Stones and wet grass are what this cover keeps from a drone's battery. It closes the bottom of a round band with a 130 mm bore, and heights are from the band's lower edge. Inside the band, 6.7 mm up, a ledge reaches in to 63.8 mm from the axis for the cover to bear on. The battery's straps come down to 5 mm below the edge, at up to 51 mm from the axis. Flat ground lies 32.5 mm below the edge and must not be touched when the drone stands. A bad landing can press on the lowest point with 150 N. The firm makes 120 a year, and mass counts.

Polycarbonate takes knocks without shattering, and vacuum forming needs only one simple tool for 120 covers a year. The process asks for an even wall and draft, so the wall is 1.1 mm and the skirt opens by 3° a side.

The skirt stands 6.5 mm inside the band, 0.3 to 0.6 mm clear of its bore for adhesive. Its edge lies 0.2 mm under the ledge, which takes an upward push.

Below, the shape is a blunt cone, 27 mm deep with a 62 mm radius at the apex. A push there runs out through the wall to the skirt, where a flat floor of the same sheet would simply bend. The flank passes the straps with about 2 mm to spare.

The depth is more than the battery needs and leaves only 5.5 mm to the ground. I accept that for the stiffer form.

CAD program (FreeCAD, mm):

```python
"""Dome."""

from math import atan2, cos, degrees, hypot, radians, sin, sqrt, tan

import FreeCAD as App
import Part
from FreeCAD import Vector

DOME_R, DOME_DEPTH, DOME_T, DOME_SKIRT, DOME_DRAFT = 64.4, 27, 1.1, 6.5, 3
DOME_NOSE_R, DOME_NOSE_ANGLE, DOME_RIM_FILLET = 62, 21, 2.5


def arc_point(centre, radius, slope):
    """Point of an arc in the XZ plane where its tangent rises at the given slope."""
    a = radians(slope)
    return centre + Vector(sin(a), 0, -cos(a)) * radius


def arc(centre, radius, start, end):
    """Arc in the XZ plane between two tangent slopes."""
    points = [arc_point(centre, radius, slope) for slope in (start, (start + end) / 2, end)]
    return Part.Arc(*points).toShape()


def dome_section(inset):
    """Half section of the dome from its rim (z = 0): round apex, slightly bulging flank, skirt."""
    nose_centre = Vector(0, 0, DOME_NOSE_R - DOME_DEPTH)
    nose = arc_point(nose_centre, DOME_NOSE_R, DOME_NOSE_ANGLE)
    rim = Vector(DOME_R, 0, 0)
    rim_top = Vector(DOME_R + DOME_SKIRT * tan(radians(DOME_DRAFT)), 0, DOME_SKIRT)

    # flank: tangent to the nose and ending at the rim
    chord = rim - nose
    turn = atan2(chord.z, chord.x) - radians(DOME_NOSE_ANGLE)
    flank_r = hypot(chord.x, chord.z) / (2 * sin(turn))
    flank_centre = arc_point(nose, -flank_r, DOME_NOSE_ANGLE)

    # rim fillet: tangent to the flank and the skirt
    skirt_slope = 90 - DOME_DRAFT
    skirt_dir = Vector(sin(radians(DOME_DRAFT)), 0, cos(radians(DOME_DRAFT)))
    base = arc_point(rim, -DOME_RIM_FILLET, skirt_slope)
    w = base - flank_centre
    along = w.dot(skirt_dir)
    s = -along - sqrt(along**2 - w.dot(w) + (flank_r - DOME_RIM_FILLET) ** 2)
    fillet_centre = base + skirt_dir * s
    v = fillet_centre - flank_centre
    flank_slope = degrees(atan2(v.x, -v.z))

    skirt_start = arc_point(fillet_centre, DOME_RIM_FILLET - inset, skirt_slope)
    skirt_end = rim_top - Vector(inset / cos(radians(DOME_DRAFT)), 0, 0)
    return [
        arc(nose_centre, DOME_NOSE_R - inset, 0, DOME_NOSE_ANGLE),
        arc(flank_centre, flank_r - inset, DOME_NOSE_ANGLE, flank_slope),
        arc(fillet_centre, DOME_RIM_FILLET - inset, flank_slope, skirt_slope),
        Part.LineSegment(skirt_start, skirt_end).toShape(),
    ], skirt_end


outer, outer_top = dome_section(0)
inner, inner_top = dome_section(DOME_T)
top = Part.LineSegment(outer_top, inner_top).toShape()
axis = Part.LineSegment(Vector(0, 0, DOME_T - DOME_DEPTH), Vector(0, 0, -DOME_DEPTH)).toShape()

section = Part.Face(Part.Wire(outer + [top] + inner[::-1] + [axis]))
dome = section.revolve(Vector(0, 0, 0), Vector(0, 0, 1), 360)

result = dome
Part.show(result)
```
